A robot gripper's air cylinder, 45 mm wide at its mouth, needs closing against 8 bar, between the robot's adapter and the housing's 63 mm end face 3 mm above it. Heights count from the adapter and angles from the first jaw: the part stops the piston's 25 mm hub at 4.2 mm, with a 9.5 mm screw head hanging 2.75 mm below the hub and the piston's rim 2.5 mm above the hub's face, and it lets through three M5 screws (radius 28; 60°, 180°, 300°), two 4 mm dowels (27.5; 80°, 280°), three 11.5 mm plugs (30; 0°, 120°, 240°) and two 4.2 mm switch grooves (28.3; 36.5°, 323.5°) that open outward along 60° and 300°. It seals the feet of two 2.5 mm air ducts (26.2; 165°, 195°) against O-rings that sit in 5 mm seats in the housing's end face, and lets the adapter feed the cylinder directly and the 195° duct, with a 3 mm long M3 plug in each way until it is used, the second in the duct's own foot; 600 are needed a year.

Nearly every face is round, so I turn it from 6061-T6 bar, then drill and notch it. The rim fills the 3 mm gap. A 44.9 mm spigot rises to 6.2 mm, which leaves 0.5 mm under the piston's rim, and its groove squeezes a 1.5 mm O-ring by 23%.

A 26 mm pocket has its floor at 4.2 mm and stops the hub. A deeper 11 mm pocket leaves 0.25 mm under the screw head.

At 8 bar the mouth pushes with 0.8 × 1,590 = 1,272 N. Six countersunk M3 screws at radius 27 take 212 N each, with their heads sunk 0.24 mm into the cover. For direct air, an M3 thread goes through at radius 18, and a 3.2 mm hole meets the 195° duct. Both have 5.7 mm seats, 1.2 mm deep, for O-rings against the adapter.

The model, in build123d:

```python
"""Bottom cover."""

import math
from build123d import *

ARMS = (0, 120, 240)
FLANKS = (60, 180, 300)
PORT_FLANK = 180
CLEAR = {2: 2.2, 2.5: 2.7, 3: 3.4, 4: 4.3, 5: 5.3}
DRILL_POINT = 140
LEAD_IN = 0.3
BASE_D, BASE_T, BASE_EDGE = 63, 3, 0.5
HEAD_D = 76
MOUNT_R = 28
MOUNT_D = 5.2
DOWEL_R = 27.5
DOWEL_D = 4
DOWEL_ANGLES = (80, 280)
BORE_MOUTH_D = 45  # wider than the piston seal on its groove
SPIGOT_D, SPIGOT_Z = BORE_MOUTH_D - 0.1, 6.2  # anodising on spigot and mouth takes 0.06 of the play
COVER_GROOVE_D = 42.7
COVER_GROOVE_Z = 3.3
COVER_GROOVE_W = 1.9
HUB_ROOM_D, HUB_ROOM_Z = 26, 4.2  # its floor stops the piston
HEAD_ROOM_D, HEAD_ROOM_Z = 11, 1.2
COVER_SCREW = 3
COVER_SCREW_R = 27
COVER_SINK_D = 7.2
COVER_SCREW_ANGLES = [arm + side * 22 for arm in ARMS for side in (-1, 1)]
PORT_A, PORT_B = PORT_FLANK - 15, PORT_FLANK + 15
DUCT_R = 26.2
DIRECT_THREAD = 3
DIRECT_SEAT_D, DIRECT_SEAT_DEPTH, DIRECT_HOLE_D = 5.7, 1.2, 3.2
DIRECT_A_R = 18  # A goes straight through the cover, B on into its duct
SENSOR_R = 30
CHANNEL_D = 11.6
KEYHOLE_R, KEYHOLE_ACROSS = 26, {60: -11.3, 300: 11.3}  # out along each flank, and across it
KEYHOLE_D, KEYHOLE_SLIT, KEYHOLE_Z = 4.2, 3, 36.5
KEYHOLE_SLIT_R, KEYHOLE_SLIT_Z = 25, 39  # the slit runs on, as a way out for the lead
ON_FLOOR = (Align.CENTER, Align.CENTER, Align.MIN)


def polar(radius, angle, across=0):
    """The point that lies radius out along a direction, and across to its left."""
    c, s = math.cos(math.radians(angle)), math.sin(math.radians(angle))
    return radius * c - across * s, radius * s + across * c


DIRECT_A, DIRECT_B = polar(DIRECT_A_R, PORT_A), polar(DUCT_R, PORT_B)


def below(x, y, z):
    """A place whose +Z points down."""
    return Pos(x, y, z) * Rot(180, 0, 0)


def point_length(d):
    return d / 2 / math.tan(math.radians(DRILL_POINT / 2))


def turned(points):
    """A solid of revolution about Z from (radius, z) corners."""
    with BuildPart() as solid:
        with BuildSketch(Plane.XZ):
            with BuildLine():
                Polyline(*points, close=True)
            make_face()
        revolve(axis=Axis.Z)
    return solid.part


def hole(*steps, mouth=0, point=True):
    """The room of a hole down from z = 0: (diameter, depth) steps, a 45 degree mouth, a drill's point."""
    points, top = [(0, 0), (steps[0][0] / 2 + mouth, 0)], mouth
    for d, depth in steps:
        points += [(d / 2, -top)] * bool(top) + [(d / 2, -depth)]
        top = depth
    return turned(points + [(0, -top - point * point_length(steps[-1][0]))])


def countersunk(size, sink_d, depth):
    return hole((CLEAR[size], depth), mouth=(sink_d - CLEAR[size]) / 2, point=False)


def keyhole():
    """A groove for a magnetic switch, on a flank that faces +X."""
    with BuildPart() as cut:
        with Locations((KEYHOLE_R, 0, 0)):
            Cylinder(KEYHOLE_D / 2, KEYHOLE_Z, align=ON_FLOOR)
        with BuildSketch(Plane.YZ.offset(KEYHOLE_SLIT_R)):
            SlotOverall(2 * KEYHOLE_SLIT_Z, KEYHOLE_SLIT, rotation=90)
        extrude(amount=HEAD_D / 2 - KEYHOLE_SLIT_R)
    return cut.part


KEYHOLES = [Rot(0, 0, flank) * Pos(0, across) for flank, across in KEYHOLE_ACROSS.items()]


def groove(outside_d, root_d, z, width):
    """Corners (radius, z) of a seal's groove, upward."""
    return [(outside_d / 2, z), (root_d / 2, z), (root_d / 2, z + width), (outside_d / 2, z + width)]


with BuildPart() as cover:
    add(turned([(0, 0), (BASE_D / 2 - BASE_EDGE, 0), (BASE_D / 2, BASE_EDGE), (BASE_D / 2, BASE_T),
                (SPIGOT_D / 2, BASE_T), *groove(SPIGOT_D, COVER_GROOVE_D, COVER_GROOVE_Z, COVER_GROOVE_W),
                (SPIGOT_D / 2, SPIGOT_Z - LEAD_IN), (SPIGOT_D / 2 - LEAD_IN, SPIGOT_Z),
                (HUB_ROOM_D / 2, SPIGOT_Z), (HUB_ROOM_D / 2, HUB_ROOM_Z),
                (HEAD_ROOM_D / 2, HUB_ROOM_Z), (HEAD_ROOM_D / 2, HEAD_ROOM_Z), (0, HEAD_ROOM_Z)]))
    with BuildSketch():
        with PolarLocations(MOUNT_R, len(FLANKS), FLANKS[0]):
            Circle(MOUNT_D / 2)
        with PolarLocations(SENSOR_R, len(ARMS)):
            Circle(CHANNEL_D / 2)
        with Locations(*[polar(DOWEL_R, angle) for angle in DOWEL_ANGLES]):
            Circle(CLEAR[DOWEL_D] / 2)
        with Locations(DIRECT_A):
            Circle(DIRECT_THREAD / 2)
        with Locations(DIRECT_B):
            Circle(DIRECT_HOLE_D / 2)
    extrude(amount=SPIGOT_Z, mode=Mode.SUBTRACT)
    with Locations(*KEYHOLES):
        add(keyhole(), mode=Mode.SUBTRACT)
    with Locations(*[below(*polar(COVER_SCREW_R, angle), 0) for angle in COVER_SCREW_ANGLES]):
        add(countersunk(COVER_SCREW, COVER_SINK_D, BASE_T), mode=Mode.SUBTRACT)
    with Locations(DIRECT_A, DIRECT_B):
        Cylinder(DIRECT_SEAT_D / 2, DIRECT_SEAT_DEPTH, align=ON_FLOOR, mode=Mode.SUBTRACT)

result = cover.part
```
